Each rear axle of the robot is pushed through its bush from inside and pressed into the wheel beyond it. Something on the inner end then has to stop wheel and axle from pulling out again, and that is this part.

The axle is smooth steel wire, 2.0 mm in diameter, and stands 8 mm out of the bush's inner end. That end is a plain round acetal face about 5.9 mm across. Leave 0.25 mm between it and your part. The axle turns at up to 200 rpm, so the two faces rub now and then, without oil.

A wooden disc lies 5 mm above the axle's centre. A sideways shove on the wheel pulls with up to 15 N. The part goes on last, by hand tools. We use 40,000 a year.

Fifteen newtons is a small pull, so a pressed-on ring is enough and no screw is needed. It is specified in acetal, but so is the bush, and acetal rubbing dry on acetal wears fast and squeaks. The ring must be moulded in nylon (PA66) instead, to the same sizes.

The ring is 6 mm across, to cover the bush's face, and stays 2 mm clear of the disc above. It is 4 mm long, half of the free axle, so it can be pushed on to the right gap with axle to spare.

The bore is 1.92 mm on the 2.0 mm wire. With a friction of 0.2 over 3.7 mm of grip, holding 15 N takes a pressure of 15 / (0.2 × π × 2 × 3.7) = 3.2 MPa. The fit starts far above that, which leaves room for the plastic to relax over the years.

A lead-in at one end starts the ring on the wire. The outside tapers slightly, so it leaves a simple mould, and the wide end faces the bush.

The part in FreeCAD (millimetres):

```python
"""Collar."""

import math
import FreeCAD as App
import Part
from FreeCAD import Vector

SHAFT_D = 2
LEAD_IN = 0.3
DRAFT = 1
SLOPE = math.tan(math.radians(DRAFT))
IDLER_BORE = SHAFT_D - 0.08
BUSH_D = 6
COLLAR_L = 4


def boss(d, root, tip):
    """A round boss along z, d across at its root, with draft toward its tip."""
    height = abs(tip - root)
    return Part.makeCone(d / 2, d / 2 - height * SLOPE, height, Vector(0, 0, root), Vector(0, 0, tip - root))


def bore(d, mouth, end):
    """A shaft's hole along z, with a lead-in at its mouth."""
    way = math.copysign(LEAD_IN, end - mouth)
    axis = Vector(0, 0, way)
    lead = Part.makeCone(d / 2 + LEAD_IN / 2, d / 2, LEAD_IN, Vector(0, 0, mouth), axis)
    hole = Part.makeCylinder(d / 2, abs(end - mouth) - LEAD_IN, Vector(0, 0, mouth + way), axis)
    return lead.fuse(hole)


collar = boss(BUSH_D, 0, COLLAR_L)
collar = collar.cut(bore(IDLER_BORE, 0, COLLAR_L)).removeSplitter()

result = collar
Part.show(result)
```
